The last moving part of a welding robot: the torch bolts to it, and the torch's hose connection passes through it. Distances are from its front face, backwards, in mm.

- Front: ISO 9409-1-63-4-M6, with a free way for 38 mm hose ends.
- Reducer output at 29: a 52 spigot, 2 high, and eight M4 threads, 9 deep, on a 61 circle, the first 22.5° from the standard's pin hole.
- A fixed tube, 42 outside, ends at 21. A 42 × 52 × 4 lip seal must run on it and keep the gear grease in.
- A fixed cap with a 71 bore surrounds the rear part and ends at 18.
- A radial zeroing pin in the cap, at 25, needs a 90° notch, 2 deep, in a 70 cylinder, in line with the pin hole.
- Peak loads: 74 N m bending, 25 N m twist.
- Torches are changed often, near the arc. 400 a year.

Frequent torch changes wear threads, so I choose tempered 42CrMo4 over aluminium, turned from bar and blackened. Turning also keeps the spigot seat, seal seat and front recess on one axis.

The front disc is 80 mm across and 17 mm thick, which leaves 1 mm to the cap. Behind it the body steps down to 70 mm, with 0.5 mm of air inside the cap's bore, and carries the notch. The 40 mm recess of the standard goes right through for the hose. At the rear, one 52 mm bore both centres on the reducer's spigot and holds the lip seal.

The eight M4 heads sink 11 mm deep, below the torch's seat. Between each of them and the nearest M6 thread 5.4 mm of steel remains. Bending loads the worst screw with 4 × 74 / (8 × 0.061) ≈ 607 N.

CAD program (CadQuery, mm):

```python
"""Tool flange. z points forward, and the front face is at z = 200."""

import math
import cadquery as cq

PITCH = {3: 0.5, 4: 0.7, 5: 0.8, 6: 1, 8: 1.25, 10: 1.5, 12: 1.75, 16: 2}

HAND = 200
NOTCH_DEEP = 2
NOTCH_LONG = 10
OUTPUT_D, SPIGOT_D = 70, 52
OUTPUT_SCREWS = (8, 61)  # count, circle
PASSAGE = 40  # through arm and wrist, for the torch hose with its 38 mm ends
A6_OUTPUT_X = 171
A6_SPIGOT = 2
TUBE_D, TUBE_END = 42, 179
LIP_SEAL = (TUBE_D, SPIGOT_D, 4)
FLANGE_D, FLANGE_THICK = 80, 17  # ISO 9409-1-63-4-M6
SEAL_FLOOR = A6_OUTPUT_X + A6_SPIGOT + LIP_SEAL[2] + 0.5
TOOL_FLANGE = [
    (LIP_SEAL[1] / 2, A6_OUTPUT_X + 0.5),
    (LIP_SEAL[1] / 2 + 0.5, A6_OUTPUT_X),
    (OUTPUT_D / 2 - 0.5, A6_OUTPUT_X),
    (OUTPUT_D / 2, A6_OUTPUT_X + 0.5),
    (OUTPUT_D / 2, HAND - FLANGE_THICK),
    (FLANGE_D / 2, HAND - FLANGE_THICK),
    (FLANGE_D / 2, HAND - 0.5),
    (FLANGE_D / 2 - 0.5, HAND),
    (PASSAGE / 2 + 0.5, HAND),
    (PASSAGE / 2, HAND - 0.5),
    (PASSAGE / 2, TUBE_END + 1),
    (TUBE_D / 2 + 1, TUBE_END + 1),
    (TUBE_D / 2 + 1, SEAL_FLOOR),
    (LIP_SEAL[1] / 2, SEAL_FLOOR),
]


def polar(radius, angle):
    return radius * math.cos(math.radians(angle)), radius * math.sin(math.radians(angle))


def turned(profile):
    """A profile of (radius, height) revolved about z."""
    return cq.Workplane("XZ").polyline(profile).close().revolve(360, (0, 0, 0), (0, 1, 0))


def blind_hole(d, deep, core, core_deep):
    """A tapped or reamed hole down from z = 0, with its drilled core and drill point."""
    point = core / 2 * math.tan(math.radians(20))
    return turned([(0, 0), (d / 2, 0), (d / 2, -deep), (core / 2, -deep), (core / 2, -core_deep), (0, -core_deep - point)])


# Flange with the counterbored screw holes to the reducer output
count, circle = OUTPUT_SCREWS
flange = (
    turned(TOOL_FLANGE)
    .faces(">Z")
    .workplane(origin=(0, 0, HAND))
    .polarArray(circle / 2, 180 / count, 360, count)
    .cboreHole(4.5, 7.5, 11)
)

# Tool threads and pin
tool_thread = blind_hole(6, 10, 6 - PITCH[6], 10 + 3 * PITCH[6])
for angle in (45, 135, 225, 315):
    x, y = polar(31.5, angle)
    flange = flange.cut(tool_thread.translate((x, y, HAND)))
tool_pin = blind_hole(6, 8, 5.8, 9)
flange = flange.cut(tool_pin.translate((31.5, 0, HAND)))

# 90 degree zeroing notch, open at the rear face and with a conical front end
notch_z = A6_OUTPUT_X + 2
notch = (
    cq.Workplane("XY", origin=(OUTPUT_D / 2, 0, notch_z - NOTCH_LONG / 2))
    .polyline([(-NOTCH_DEEP, 0), (0.5, -NOTCH_DEEP - 0.5), (0.5, NOTCH_DEEP + 0.5)])
    .close()
    .extrude(NOTCH_LONG)
)
notch_end = (
    cq.Workplane("XY", origin=(OUTPUT_D / 2, 0, notch_z + NOTCH_LONG / 2))
    .polyline([(-NOTCH_DEEP, 0), (0.5, 0), (0.5, NOTCH_DEEP + 0.5)])
    .close()
    .revolve(180, (0, 0, 0), (1, 0, 0))
)

result = flange.cut(notch.union(notch_end))
```
